Two quadcopter arms, 5 mm thick, meet on the centre line of the lower deck. Please design the piece that lies on top of their roots and holds them down.

Measure from the axis of the 5.6 mm spacer that rises between the roots, x across and y aft. M3 screws come up through deck and arms at (±6.45, -2.4) and (±14.3, -3.95), and must be drivable from below with no tool on top. The spacer passes through the piece and should centre it. The deck is 37 mm wide here. Keep ahead of y = 9, where a board stack begins, and behind y = -9, where the camera mount begins.

Each motor lifts 15 N, 85 mm out from the arm's inner end, which puts about 90 N on the outer screw. Bare wires may touch the piece, so it mustn't conduct. 500 a year.

Since no tool can reach the top, the threads have to stay in the clamp. Four 4.2 mm holes take knurled press nuts, set from above so that the screws pull their flanges down onto the plate.

The plate is 2 mm phenolic laminate, which insulates, and routing suits 500 flat pieces. It spans the deck's full 37 mm, so each arm is held right out to the deck's edge. Its front edge is straight and its rear edge bows back behind the spacer.

The spacer's hole is 5.7 mm, 0.1 mm over the spacer, so the plate slides down it centred, and only has to be turned until its nuts meet the screws. A 0.3 mm lead-in underneath helps it start. All other cuts go right through, so the plate is routed underside up and needn't be turned over. About 1.9 mm of laminate is left between this hole and the nearest nut holes.

The model, in build123d:

```python
"""Front clamp. The origin is the frame's centre, 57.5 aft of the spacer's axis; the plate's underside is z = 0."""

from build123d import *

MOTOR_X, MOTOR_Y = 84, 75  # the motors' axes, across and along from the frame's centre
FRONT_SWEEP, REAR_SWEEP = 11, 17
PLATE_T = 2
CENTRE_POST = (0, -57.5)
HOLE_LEAD = 0.3
PRESS_HOLE = 4.2
ROOT_HOLES = (79, 71)
FRONT_CLAMP = [(18.5, -66, 3), (18.5, -56.5, 3), (0, -52, 10)]
POST_D = 5.6
POST_SEAT = POST_D + 0.1  # the hole for the spacer, which centres the clamp
SIDES = (-1, 1)
DOWNWARD = Plane((0, 0, 0), x_dir=(1, 0, 0), z_dir=(0, 0, -1))
MOTORS = [Location((side * MOTOR_X, end * MOTOR_Y), (0 if side > 0 else 180) + side * end * sweep)
          for end, sweep in ((-1, FRONT_SWEEP), (1, REAR_SWEEP)) for side in SIDES]


def root_screws(motors):
    return [tuple((motor * Pos(-at, 0)).position)[:2] for motor in motors for at in ROOT_HOLES]


FRONT_ROOTS = root_screws(MOTORS[:2])


def rounded(corners):
    """A face through corners (x, y, radius)."""
    with BuildSketch(mode=Mode.PRIVATE) as sketch:
        with BuildLine():
            FilletPolyline([corner[:2] for corner in corners], radius=[corner[2] for corner in corners], close=True)
        make_face()
    face = sketch.face()
    return face if face.normal_at().Z > 0 else -face


def whole(half):
    """The corners of an outline that is symmetric about x = 0."""
    return half + [(-x, y, r) for x, y, r in reversed(half) if x]


def from_below(places):
    """Places (x, y) on a plate's underside."""
    return [DOWNWARD.location * Pos(x, -y) for x, y in places]


with BuildPart() as clamp:
    extrude(rounded(whole(FRONT_CLAMP)), PLATE_T)
    with Locations(FRONT_ROOTS):
        Hole(PRESS_HOLE / 2)
    with Locations(from_below([CENTRE_POST])):
        CounterSinkHole(POST_SEAT / 2, POST_SEAT / 2 + HOLE_LEAD, counter_sink_angle=90)

result = clamp.part
```
